The back of a bench instrument's case is closed by a removable panel that also carries its connections. Measure from the machine's middle and up from the bench. The panel lies on flanges within ±464 mm and 40 to 550 mm up. M4 threads wait at 0 and ±330 mm, 55 and 535 mm up, and at ±450 mm, 170 and 430 mm up. It holds two 80 mm fans (M4 on a 71.5 mm square) at ±370 mm, 380 mm up. At 370 mm on the left, seen from the machine's front, sit a mains inlet, 130 mm up, with a 27.4 x 47.4 mm body and M3 screws 40 mm apart, and an M22 data socket, 230 mm up. At 370 mm on the right are two M6 hose unions, 120 and 160 mm up. It must be earthed. The yearly need is 120.

Everything here is a hole in one plane, so the panel is a flat sheet, laser-cut with no bends. I choose 1.5 mm 5052 aluminium, 922 x 502 mm, which stays inside the case's flat back all round. Ten M4 clearance holes follow the flanges.

Each fan blows through nine slots, 5 mm high at 8 mm pitch, cut to the outline of a 74 mm circle. The 3 mm bars between them keep fingers out, and the grille needs no separate guard.

The inlet's cut-out is 28 x 48 mm, about 0.3 mm clear on each side. Its M3 screws get clinch nuts, because 1.5 mm of aluminium is too thin for a lasting thread. The socket and unions have round holes with 0.3 mm of play. A 4 mm hole takes a pressed earth stud, on a spot left bare of paint.

The part in CadQuery (millimetres):

```python
"""Rear panel, where it stands in the machine.

x runs to the right from the middle, seen from the front; y runs back from the foot of the case's front; z runs up from the bench.
"""

import cadquery as cq

SIDES = (-1, 1)
CLEARANCE = {4: 4.5}
CLINCH = {3: 4.2}


def grid(us, vs):
    return [(u, v) for u in us for v in vs]


def row(middle, pitch, count):
    return [middle + pitch * (k - (count - 1) / 2) for k in range(count)]


def both(half):
    return (-half, half)


WIDTH = 1000
DEPTH = 740
TOP = 550
CORNER_R = 36
SHEET = 1.5
PAN_T = 2
PAN_Z = 40
FLOOR = PAN_Z + PAN_T
FLAT_X = WIDTH / 2 - CORNER_R
FAN_HOLES = 71.5
FAN_SPOTS = grid(both(370), [380])
INLET_SPOT, INLET_CUT, INLET_HOLES = (-370, 130), (28, 48), 40  # IEC 60320 C14 module
LAN_SPOT = (-370, 230)
LAN_D = 22
PORT_SPOTS, PORT_D = grid([370], (120, 160)), 6  # M6 bulkheads for wash water and waste
PANEL_Y = DEPTH + SHEET
PAN_REAR_SCREWS = grid(row(0, 330, 3), [PAN_Z + 15])
ROOF_REAR_SCREWS = grid(row(0, 330, 3), [TOP - 15])
RETURN_SCREWS = grid([s * 450 for s in SIDES], (170, 430))
FAN_SCREWS = [(x + u, z + v) for x, z in FAN_SPOTS for u, v in grid(both(FAN_HOLES / 2), both(FAN_HOLES / 2))]
INLET_SCREWS = [(INLET_SPOT[0] + u, INLET_SPOT[1]) for u in both(INLET_HOLES / 2)]
STUD_D = 4
STUDS = [(-400, 195)]

rear = cq.Workplane("XZ", origin=(0, PANEL_Y, 0))


def holes(points, d):
    """Round holes through the sheet."""
    return rear.pushPoints(points).circle(d / 2).extrude(SHEET)


wall = (
    rear.center(0, (FLOOR + 2 + TOP - 4) / 2)
    .rect(2 * (FLAT_X - 3), TOP - 4 - (FLOOR + 2))
    .extrude(SHEET)
    .edges("|Y")
    .fillet(6)
)

for v in row(0, 8, 9):
    length = round(2 * (37 ** 2 - v ** 2) ** 0.5)
    wall = wall.cut(rear.pushPoints([(x, z + v) for x, z in FAN_SPOTS]).slot2D(length, 5).extrude(SHEET))

wall = wall.cut(rear.center(*INLET_SPOT).rect(*INLET_CUT).extrude(SHEET).edges("|Y").fillet(2))
wall = wall.cut(holes([LAN_SPOT], LAN_D + 0.3))
wall = wall.cut(holes(PORT_SPOTS, PORT_D + 0.3))
wall = wall.cut(holes(PAN_REAR_SCREWS + ROOF_REAR_SCREWS + RETURN_SCREWS + FAN_SCREWS, CLEARANCE[4]))
wall = wall.cut(holes(INLET_SCREWS, CLINCH[3]))
wall = wall.cut(holes(STUDS, STUD_D))

result = wall
```
